The outer end of each arm pod on a drone needs a cap that carries a position lamp. All sizes are from the pod's end face, forward, and from its centre.
- Pod end: 110 mm wide and 104 mm high, a rounded shape between an ellipse and a rectangle. It takes four 2.9 × 16 tapping screws from the front, at ±34 across and ±17 up, in holes 8.5 mm deep.
- Lamp board: 46 × 30 × 1.6 mm, its rear face 11 mm forward. Two 2.9 × 9.5 tapping screws hold it from behind, at ±18 across.
- Lens: 18 mm across, with a rear flange 22 mm across and 2 mm thick, whose front lies 27 mm forward. It is put in from behind.
- Rotor wash and spray.
- 200 a year, and no money for a mould.

With no mould to pay for, a domed cap full of bosses is best printed from nylon powder, in PA12. It is one hollow piece with a 2 mm wall, 4 mm thick at the front round the lens. Above and below the lens, where the dome turns into that front, the wall thins to about 1.4 mm. It starts at the pod's outline and closes 31 mm further forward.

Four 10 mm bosses take the long screws. Each has a 3.2 mm hole and, from 8.5 mm forward, a 6.4 mm counterbore for the head. A 16 mm screw then reaches 7.5 mm into the pod, short of the hole's end.

Two 7 mm bosses come back from the front wall and end at 12.6 mm, where the lamp board's front face lies. Their 2.3 mm holes take the tapping screws. The lens goes through an 18.2 mm hole until its flange meets the inside of the wall, so it can't be pushed out forward. Glue under the flange and in the 0.1 mm gap round the lens keeps it from falling back, and shuts the gap to spray. A groove 1.5 mm wide and 0.7 mm deep frames the lamp's panel. Above and below the lens it leaves about 0.9 mm of wall, which can still be printed and carries only the cap's skirt outside the groove: the lens, the board and the four long screws' bosses all lie inside it.

CAD program (build123d, mm):

```python
"""Pod nose. x runs forward from the rotor axis, so the pod's end face lies at x = 53; y runs across and z up, from the pod's centre."""

import math
from collections import namedtuple
from build123d import *

X, Y, Z = Vector(1, 0, 0), Vector(0, 1, 0), Vector(0, 0, 1)
SIDES = (-1, 1)
BASE = (Align.CENTER, Align.CENTER, Align.MIN)
PITCH = {3: 0.5, 4: 0.7, 5: 0.8, 6: 1, 8: 1.25, 10: 1.5, 12: 1.75}
GLUE = 0.2
POD_ROWS = [(-247, 29, 29, 2), (-227, 29, 29, 2), (-207, 33, 33, 2.2), (-182, 42, 41, 2.6), (-157, 50, 48, 3), (-132, 56, 53, 3.4),
            (-102, 60, 56, 3.8), (-72, 62, 56, 4), (15, 62, 56, 4), (35, 61, 56, 4), (53, 55, 52, 3.6)]
NOSE_ROWS = [(53, 55, 52, 3.6), (64, 48, 47, 3.3), (73, 38, 40, 3), (80, 25, 29, 2.6), (84, 13, 15, 2.2)]
POD_WALL = 2
POD_SEAM = POD_ROWS[-1][0]
POD_TIP = NOSE_ROWS[-1][0]
DRAFT = 2
NOSE_SCREWS = [(y * 34, z * 17) for y in SIDES for z in SIDES]
LAMP_PANEL = (86, 60)
LAMP_SEAM = (1.5, 0.7)
LENS_D = 18
LAMP_X = 64
LAMP_SCREWS = (-18, 18)
BOARD_T = 1.6
Bore = namedtuple("Bore", "at along d depth kind fine", defaults=("plain", None))  # kind: plain, reamed, blind reamed, tapped (through) or blind (tapped); fine: its pitch


def on(at, up=Z):
    """A place whose z points along up."""
    return Plane(Vector(at), z_dir=Vector(up)).location


def rod(at, along, d, length, mode=Mode.ADD):
    with Locations(on(at, along)):
        Cylinder(d / 2, length, align=BASE, mode=mode)


def drill(bores):
    """Cuts the bores. A blind thread runs on for three pitches at its core size, and a dowel's hole for 2 mm."""
    for bore in bores:
        rod(bore.at, bore.along, bore.d, bore.depth, Mode.SUBTRACT)
        if bore.kind == "blind":
            rod(bore.at, bore.along, bore.d - PITCH[bore.d], bore.depth + 3 * PITCH[bore.d], Mode.SUBTRACT)
        elif bore.kind == "blind reamed":
            rod(bore.at, bore.along, bore.d, bore.depth + 1, Mode.SUBTRACT)
            rod(bore.at, bore.along, round(bore.d - 0.3, 1), bore.depth + 2, Mode.SUBTRACT)


def half_oval(x, half_width, half_height, fullness, start=0):
    """Half a section across x, from y = start, between an ellipse (fullness 2) and a square. Top and bottom lean in by the draft."""
    lean, points = math.tan(math.radians(DRAFT)), []
    for turn in (math.pi * k / 16 for k in range(17)):
        reach = (abs(math.cos(turn)) ** fullness + math.sin(turn) ** fullness) ** (-1 / fullness)
        y = (half_width - start) * reach * math.sin(turn)
        points.append(Vector(x, start + y, (half_height - lean * y) * reach * math.cos(turn)))
    return Edge.make_spline(points, [Vector(0, side, -lean) * points[1].Y - Y * side * start for side in (1, -1)], parameters=list(range(17)), scale=False)


def oval(*row):
    return Face(Wire([half_oval(*row), half_oval(*row).rotate(Axis.X, 180)]))


def inside(rows, wall):
    """The rows of the room inside a lofted wall."""
    near = [(rows[max(k - 1, 0)], rows[min(k + 1, len(rows) - 1)]) for k in range(len(rows))]
    return [(r[0], *(r[i] - wall * math.hypot(1, (b[i] - a[i]) / (b[0] - a[0])) for i in (1, 2)), r[3]) for r, (a, b) in zip(rows, near)]


NOSE_SEAT = 8.5

with BuildPart() as part:
    loft([oval(*row) for row in NOSE_ROWS])
    room = inside(NOSE_ROWS[:-1], POD_WALL)
    loft([oval(POD_SEAM - 0.1, *room[0][1:])] + [oval(*row) for row in room[1:]], mode=Mode.SUBTRACT)
    with BuildPart(mode=Mode.PRIVATE) as seam:  # round the lamp's panel
        with BuildSketch(Plane.YZ.offset(POD_SEAM + 2)):
            RectangleRounded(*LAMP_PANEL, 10)
            RectangleRounded(*(size - 2 * LAMP_SEAM[0] for size in LAMP_PANEL), 10 - LAMP_SEAM[0], mode=Mode.SUBTRACT)
        extrude(amount=POD_TIP - POD_SEAM)
        loft([oval(*row) for row in inside(NOSE_ROWS, LAMP_SEAM[1])], mode=Mode.SUBTRACT)
    add(seam.part, mode=Mode.SUBTRACT)
    with BuildPart(mode=Mode.PRIVATE) as bosses:
        for y, z in NOSE_SCREWS:
            rod((POD_SEAM, y, z), X, 10, 30)
        for y in LAMP_SCREWS:
            rod((LAMP_X + BOARD_T, y, 0), X, 7, 20)
        loft([oval(*row) for row in inside(NOSE_ROWS, POD_WALL / 2)], mode=Mode.INTERSECT)
    add(bosses.part)
    drill([Bore((POD_SEAM, y, z), X, 3.2, 30) for y, z in NOSE_SCREWS] + [Bore((POD_SEAM + NOSE_SEAT, y, z), X, 6.4, 30) for y, z in NOSE_SCREWS])
    drill([Bore((LAMP_X + BOARD_T, y, 0), X, 2.3, 9) for y in LAMP_SCREWS] + [Bore((POD_TIP, 0, 0), -X, LENS_D + GLUE, 6)])

result = part.part
```
